- Lid of the round gearbox that turns a toy launcher's cam. It also fastens the gearbox to the plate ahead of it.
- Datum: motor axis; Z = 0 on the motor's face.
- Case: 46 mm across, with a flat 18.5 mm from the axis at -X; rim at Z 17.2, mouth 1.5 mm inside that outline. Screw pilots at radius 17, 115 and 245 degrees, for 2.2 mm screws.
- Gear pins: three, 2 mm across, at radius 11.5 and -60, 0 and 60 degrees, ending at Z 17.4. Their gears end at Z 10, 13.2 and 16.4.
- Last gear: on the axis, 18.7 mm across, top at Z 16.6, then a 4.8 mm nylon journal that must run in the lid at about 40 rpm, and a square end that reaches Z 26 inside the cam, which steadies it.
- Plate ahead: rear face at Z 24.9; screw holes at radius 19.4, 100 and 280 degrees, with 4.8 mm seats 1 mm deep.
- Torque up to 0.2 N m, so 22 N at the last gear's teeth.
- 100,000 a year; greased.

Everything here hangs on one flat disc, 1.6 mm thick, so a single ABS moulding can hold the pins, carry the journal and stand off the plate ahead.

A ring 0.6 mm deep drops into the case's mouth with 0.06 mm a side and centres the lid before the screws go in.

The journal runs in a 5 mm bore. A short boss makes it 2.1 mm long. The teeth push at Z 15, 2.75 mm behind the bore's middle, and the cam steadies the square end's tip 8.25 mm ahead of it, so the lid takes 22 × 11 / 8.25 = 29 N. That gives 29 / (4.8 × 2.1) = 2.9 MPa on average, modest for greased nylon in ABS at 40 rpm.

Three bosses back up the gear pins and end 0.15 mm above their gears. The bores are 2.12 mm: the case places the pins, and the extra room lets all three enter together. The bosses are trimmed to stand 0.4 mm off the last gear's teeth.

Two posts, 4.6 mm across and 6.1 mm high, reach the plate, and 1 mm spigots enter its seats. The torque puts 0.2 / 0.0388 = 5.2 N across each, or about 3.4 MPa in bending.

The model, in FreeCAD:

```python
"""Launcher lid."""

import FreeCAD as App
import Part
from FreeCAD import Vector
from math import acos, cos, degrees, radians, sin, tan

DRAFT = 0.6  # ribs, bosses and bores
SMALL_SCREW = dict(d=2.2, length=6.5, head=4.2, pilot=1.75, clear=2.4, boss=4.6, well=4.7, floor=2.4)  # gearboxes, boards, claw
SPIGOT, LEAD_IN = 1, 0.4  # a screw boss enters the other half by this, and has this chamfer
MODULE = 0.5
PINION = 10
WHEEL = 36
CENTRES = MODULE * (PINION + WHEEL) / 2
PIN_D = 2
LID_PIN_ROOM = 0.12  # gear pins are pressed into the case, which places them; the lid only backs them up
COMPOUND_HIGH = 5.8
OUTPUT_FACE = 3
CASE_ROOM = 7.8
DRUM_X, DRUM_R, DRUM_FLAT, DRUM_CORNER, DRUM_FLOOR = 30.1, 23, 18.5, 4, 1.6  # round gearbox
DRUM_GEARS = ((-60, 2.6), (0, 5.8), (60, 9))  # angle, and height over the floor
DRUM_OUTPUT_Z, DRUM_SCREWS = 12, ((17, 115), (17, 245))
CAM_GEAR_ROOM = 19.5
GUIDE_X = (55, 58)
CAM_JOURNAL_D = 4.8
LID_POSTS = ((19.4, 100), (19.4, 280))


def post(at, d, z0, z1, draft=DRAFT):
    """A round post or pin of diameter d at z0, shrinking by draft toward z1."""
    base, direction, length = Vector(*at, z0), Vector(0, 0, z1 - z0), abs(z1 - z0)
    if draft:
        return Part.makeCone(d / 2, d / 2 - length * tan(radians(draft)), length, base, direction)
    return Part.makeCylinder(d / 2, length, base, direction)


def polar(radius, angle, about=(0, 0)):
    return about[0] + radius * cos(radians(angle)), about[1] + radius * sin(radians(angle))


def pilot_boss(at, z, size=SMALL_SCREW):
    """A screw boss on the lid, up to z and a spigot beyond it."""
    radius, shoulder = size["boss"] / 2, z + SPIGOT - LEAD_IN
    tip = Part.makeCone(radius, radius - LEAD_IN, LEAD_IN, Vector(*at, shoulder))
    return post(at, size["boss"], shoulder, DRUM_HIGH, -DRAFT).fuse(tip)


def drum_line(z, grow=0.0):
    """The outline of the launcher's gearbox and guide plate: round, with a flat that keys it."""
    radius, corner = DRUM_R + grow, DRUM_CORNER + grow
    turn = degrees(acos((DRUM_CORNER - DRUM_FLAT) / (DRUM_R - DRUM_CORNER)))  # where the round meets its corners
    centre = polar(DRUM_R - DRUM_CORNER, turn)
    spots = [polar(radius, turn), polar(corner, (turn + 180) / 2, centre), polar(corner, 180, centre)]
    a, b, c = [Vector(x, y, z) for x, y in spots]
    d, e, f = [Vector(x, -y, z) for x, y in spots]
    return Part.Face(Part.Wire([
        Part.Arc(d, Vector(radius, 0, z), a).toShape(),
        Part.Arc(a, b, c).toShape(),
        Part.LineSegment(c, f).toShape(),
        Part.Arc(f, e, d).toShape(),
    ]))


DRUM_HIGH = 2 * DRUM_FLOOR + 2 * CASE_ROOM
PLATE_SCREWS = [(*polar(*at), GUIDE_X[0]) for at in LID_POSTS]
DRUM_TOP = DRUM_FLOOR + 2 * CASE_ROOM
DRUM_SPOTS = [polar(*at) for at in DRUM_SCREWS]

posts = [(x, y, z - DRUM_X) for x, y, z in PLATE_SCREWS]
gear_room = post((0, 0), CAM_GEAR_ROOM, DRUM_TOP, 0, -0.5)

plate = drum_line(DRUM_TOP).extrude(Vector(0, 0, DRUM_FLOOR))
# spigot in the case's mouth
down = Vector(0, 0, -0.6)
spigot = drum_line(DRUM_TOP, -1.56).extrude(down).cut(drum_line(DRUM_TOP, -2.5).extrude(down))

lid = plate.multiFuse([
    spigot,
    post((0, 0), CAM_JOURNAL_D + 2.6, DRUM_FLOOR + DRUM_OUTPUT_Z + OUTPUT_FACE + 0.1, DRUM_TOP + 1, 0),
    *(pilot_boss((x, y), z) for x, y, z in posts),
    *(post(polar(CENTRES, angle), 3.9, DRUM_FLOOR + z + COMPOUND_HIGH + 0.15, DRUM_TOP + 1, -0.5).cut(gear_room)
      for angle, z in DRUM_GEARS),
]).removeSplitter()

lid = lid.cut([
    *(post(polar(CENTRES, angle), PIN_D + LID_PIN_ROOM, 0, DRUM_TOP + 0.4, 0) for angle, _ in DRUM_GEARS),
    post((0, 0), CAM_JOURNAL_D + 0.2, 0, DRUM_HIGH, 0),
    *(post((x, y), SMALL_SCREW["pilot"], z + SPIGOT, DRUM_HIGH) for x, y, z in posts),
    *(post(at, SMALL_SCREW["clear"], DRUM_TOP, DRUM_HIGH, 0) for at in DRUM_SPOTS),
])

result = lid.removeSplitter()
Part.show(result)
```
